One tube carries both left rotors of a 60 g quadcopter. Design the piece that joins this tube to the body's flank.

Datum: x left of the centre plane, y aft, z up, in mm. The tube is 5.5 in diameter with a 4.5 bore. Its upper end is centred at (14.6, -7.5, 1.5), and it runs outward along (0.74, 0.37, -0.57). The end has two opposite notches, 1.5 wide and 3 deep. A 1.1 hole lies on its underside, 7.5 from the end and square to the notches.

The flank is an ABS wall 1 thick, with its face at x = 13.1 at z = 0 and leaning outward by 3° toward the top. It has an opening whose lower and rear faces slope about as the tube does; carried out to x = 13.7, it runs from y = -12.65 to -3.55 and z = -2.95 to 6.65. A boss at y = -0.2, z = 4 ends at x = 15.3 with a 1.1 hole.

Four 0.55 leads pass from tube to body. A hard landing brings 0.9 N m of bending and 0.57 N m of twist. Yearly need: 200,000.

Bending and twist enter through a short tube end, so the socket matters most. I mould the piece in ABS, which cements to the flank, and open the mould along the tube's axis. The socket's bore and keys then come out finished. The two screw holes lie across the draw, the socket's at 90° and the tab's at 42°, and need a sliding pin each.

The socket holds 9.4 mm of tube and is 5.54 mm wide at its bottom, which leaves 0.02 mm for epoxy. Less the notches, the bond covers about 153 mm²; at 5 MPa it bears 2.1 N m of twist, against 0.57. Two keys enter the notches and set the tube's angle. A screw from below, in a boss with a gusset, holds the tube while the epoxy sets. I choose a blunt screw, 3 mm long, and let the boss stand 5.4 mm from the tube's axis. The tube's bore then begins 3.15 mm from the head's seat, so the screw bites 0.35 mm into the tube's wall and ends 0.15 mm short of the bore. A pointed 4 mm screw would stand 0.85 mm into it, where it can chafe the leads and short them.

The sleeve is 7.8 mm across at its mouth. Alone it sees about 27 MPa in bending, and ABS yields near 40.

An eight-sided foot spreads the load on the flank. Its tenon fills the opening, with lower and rear faces sloped so that it leaves the same mould. One corner of the gusset's inner end stands up to 0.5 mm off the foot's sloping edge. The draw can't free this gap, so the slide that carries the socket's pin from below forms it too. A tab 1 mm thick reaches the boss for one screw. A 4.4 mm way leads the wires through.

The model, in FreeCAD:

```python
"""Shoulder left.

The strut is the brief's tube; the boom is a second tube, which crosses its lower end and carries the rotors.
The piece is drawn along the strut: x runs up it, and its upper end lies at x = 36.
SHOULDER takes the piece to the brief's datum, the fuselage's frame.
"""

import FreeCAD as App
import Part
from FreeCAD import Vector
import math

BOOM_X = 41.2
BOOM_Z = 26.2
STRUT_SLOPE, STRUT_SWEEP = 41, 12
TUBE_D = 5.5
STRUT_TO = 36
WIRE_WAY_D = 4.4
SHOULDER_D, SHOULDER_MOUTH, SHOULDER_SCREW_AT, SHOULDER_BOSS_TOP = 7.8, 26.6, 28.5, 5.4  # a blunt 3 mm screw ends in the strut's wall, short of the leads
BOND_GAP, NOTCH_W, NOTCH_L = 0.02, 1.5, 3  # the strut is bonded in its socket, where two keys enter the notches in its end
SLEEVE_BOSS_D = 3
PILOT_D = 1.1
CLEAR_D = 1.6
LEAD_IN = 0.3
PLAY = 0.1
NOSE_UP, BODY_AT = 15, (0, -0.6, 45.9)
WALL = 1
CHEEK_TOP = (13.85, -20.7, 14.4)
JAW = (12.7, -12, -7.5)
FLANK_END = (12.7, 30.4, -7.5)
OCTAGON = [(-9.3, 8.9), (-14.3, 5.3), (-14.5, -0.4), (-11.1, -5), (-6, -5.2), (-2.3, -2.4), (-2.1, 3.8), (-5, 8.2)]  # the shoulder's face
OCTAGON_X, OCTAGON_FLARE = 15.3, 0.5
TENON_Y, TENON_Z, TENON_ROOT, TENON_END = (-12.6, -3.6), (-2.9, 6.6), 13.7, (11.6, 12.45)  # seats the shoulder in the plate; its end slopes from foot to top
TAB_SCREW, TAB_ROOT, TAB_W, TAB_T = (-0.2, 4), (-3.6, 4.4), 4, 1  # the screwed tab behind the shoulder
X, Y, Z = Vector(1, 0, 0), Vector(0, 1, 0), Vector(0, 0, 1)
BODY = App.Placement(Vector(*BODY_AT), App.Rotation(X, -NOSE_UP))
SIDES = (1, -1)


def strut_place():
    """Origin where boom and strut cross; x runs up the strut."""
    return App.Placement(Vector(BOOM_X, 0, BOOM_Z), App.Rotation(Y, STRUT_SLOPE) * App.Rotation(Z, 180 + STRUT_SWEEP))


def outline(points):
    """Closed polygon."""
    return Part.makePolygon(points + points[:1])


def beyond(base, normal):
    """The room on the side of a plane to which its normal points."""
    room = Part.makeBox(200, 200, 100, Vector(-100, -100, 0))
    return room.transformed(App.Placement(base, App.Rotation(Z, normal)).toMatrix())


def facet(corners):
    """The room beyond the plane through three corners, away from the origin."""
    a, b, c = [Vector(*corner) for corner in corners]
    normal = (b - a).cross(c - a).normalize()
    if normal.dot(a) < 0:
        normal = normal * -1
    return beyond(a, normal)


SHOULDER = BODY.inverse() * strut_place()
ALONG = SHOULDER.Rotation.multVec(X)  # up the strut, in the fuselage's frame


def tenon():
    """The shoulder's tenon. Its lower and rear faces slope as the strut does, so that it leaves the mould."""
    sections = []
    for x in (TENON_ROOT, TENON_END[0]):
        deep = TENON_ROOT - x
        y0, y1, z0, z1 = TENON_Y[0], TENON_Y[1] - 0.55 * deep, TENON_Z[0] + 0.82 * deep, TENON_Z[1]
        sections.append(outline([Vector(x, y0, z0), Vector(x, y1, z0), Vector(x, y1, z1), Vector(x, y0, z1)]))
    return Part.makeLoft(sections, True)


def octagon(x):
    """The shoulder's face, flared towards the side plate."""
    flare = (OCTAGON_X - x) * OCTAGON_FLARE
    points = [Vector(x, y, z) for y, z in OCTAGON]
    corners = []
    for a, b, c in zip(points[-1:] + points[:-1], points, points[1:] + points[:1]):
        m = (b - a).normalize().cross(X)
        n = (c - b).normalize().cross(X)
        corners.append(b + (m + n) * (flare / (1 + m.dot(n))))
    return outline(corners)


def shoulder_foot():
    """The faceted foot that lies on the left side plate, in the fuselage's frame."""
    foot = Part.makeLoft([octagon(JAW[0] - WALL), octagon(OCTAGON_X)], True)
    return foot.common(facet((JAW, FLANK_END, CHEEK_TOP)))


def shoulder_tab():
    """The tab's edge runs along the strut, with draft."""
    sections = []
    for s in SIDES:
        origin = Vector(OCTAGON_X + TAB_T / 2, 0, 0) + ALONG * (s * TAB_T / 2 / ALONG.x)
        a = origin + Vector(0, *TAB_SCREW)
        b = origin + Vector(0, *TAB_ROOT)
        r = (TAB_W - s * PLAY / 2) / 2
        end = (a - b).normalize() * r
        wide = X.cross(end)
        sections.append(Part.Wire([
            Part.Arc(a + wide, a + end, a - wide).toShape(),
            Part.LineSegment(a - wide, b - wide).toShape(),
            Part.Arc(b - wide, b - end, b + wide).toShape(),
            Part.LineSegment(b + wide, a + wide).toShape(),
        ]))
    tab = Part.makeLoft(sections, True)
    return tab.cut(Part.makeCylinder(CLEAR_D / 2, TAB_T, Vector(OCTAGON_X, *TAB_SCREW), X))


def tab_relief():
    """Room under the tab, for the side plate's boss and for the mould."""
    y, z = OCTAGON[-1][0] - WALL, TAB_SCREW[1] - TAB_W + 0.5
    corners = [(y, z), (y + 2 * TAB_W, z), (y + 2 * TAB_W, z + 3 * TAB_W), (y, z + 3 * TAB_W)]
    face = Part.Face(outline([Vector(OCTAGON_X, *corner) for corner in corners]))
    face = face.cut(Part.Face(octagon(OCTAGON_X))).Faces[0]
    return face.extrude(ALONG * TAB_W)


def make_shoulder_left():
    """Drawn in the strut's frame, along whose axis its mould opens."""
    slope, length = math.tan(math.radians(0.6)), 17
    to_strut = SHOULDER.inverse()

    # sleeve, with the gusset that takes the strut's screw
    sleeve = Part.makeCone(SHOULDER_D / 2, SHOULDER_D / 2 + length * slope, length, Vector(SHOULDER_MOUTH, 0, 0), X)
    r = SLEEVE_BOSS_D / 2
    a = Vector(SHOULDER_SCREW_AT, r, -SHOULDER_BOSS_TOP)
    b = Vector(SHOULDER_SCREW_AT, -r, -SHOULDER_BOSS_TOP)
    c = Vector(STRUT_TO, -r - 0.2, -SHOULDER_BOSS_TOP)
    d = Vector(STRUT_TO, r + 0.2, -SHOULDER_BOSS_TOP)
    gusset = Part.Face(Part.Wire([
        Part.Arc(a, Vector(SHOULDER_SCREW_AT - r, 0, -SHOULDER_BOSS_TOP), b).toShape(),
        Part.LineSegment(b, c).toShape(),
        Part.LineSegment(c, d).toShape(),
        Part.LineSegment(d, a).toShape(),
    ])).extrude(Vector(0, 0, SHOULDER_BOSS_TOP - TUBE_D / 2))
    sleeve = sleeve.fuse(gusset)
    sleeve = sleeve.common(beyond(to_strut.multVec(Vector(OCTAGON_X - WALL, 0, 0)), to_strut.Rotation.multVec(X)))

    foot = shoulder_foot().cut(tab_relief())
    foot = foot.multiFuse([shoulder_tab(), tenon()])
    foot = foot.common(facet([(TENON_END[0], 0, TENON_Z[0]), (TENON_END[0], 1, TENON_Z[0]), (TENON_END[1], 0, TENON_Z[1])]))

    # socket and wire way, less the keys
    seat = TUBE_D / 2 + BOND_GAP
    mouth = seat + (STRUT_TO - SHOULDER_MOUTH) * slope
    lead_in = Part.makeCone(mouth + 0.2, mouth, LEAD_IN, Vector(SHOULDER_MOUTH, 0, 0), X)
    socket = Part.makeCone(mouth, seat, STRUT_TO - SHOULDER_MOUTH - LEAD_IN, Vector(SHOULDER_MOUTH + LEAD_IN, 0, 0), X)
    wire_way = Part.makeCone(WIRE_WAY_D / 2, WIRE_WAY_D / 2 + 0.15, SHOULDER_MOUTH + length - STRUT_TO, Vector(STRUT_TO, 0, 0), X)
    room = lead_in.multiFuse([socket, wire_way])
    key = [(STRUT_TO - NOTCH_L + 0.6, NOTCH_W / 2 - 0.25), (STRUT_TO - NOTCH_L + 1, NOTCH_W / 2 - BOND_GAP), (STRUT_TO, NOTCH_W / 2)]
    key += [(x, -z) for x, z in key[::-1]]
    for s in SIDES:
        face = Part.Face(outline([Vector(x, s * WIRE_WAY_D / 2, z) for x, z in key]))
        room = room.cut(face.extrude(Vector(0, s * WALL, 0)))

    shoulder = sleeve.fuse(foot.transformed(to_strut.toMatrix())).removeSplitter()
    shoulder = shoulder.cut(room)
    return shoulder.cut(Part.makeCylinder(PILOT_D / 2, SHOULDER_BOSS_TOP, Vector(SHOULDER_SCREW_AT, 0, 0), Vector(0, 0, -1)))


result = make_shoulder_left()
Part.show(result)
```
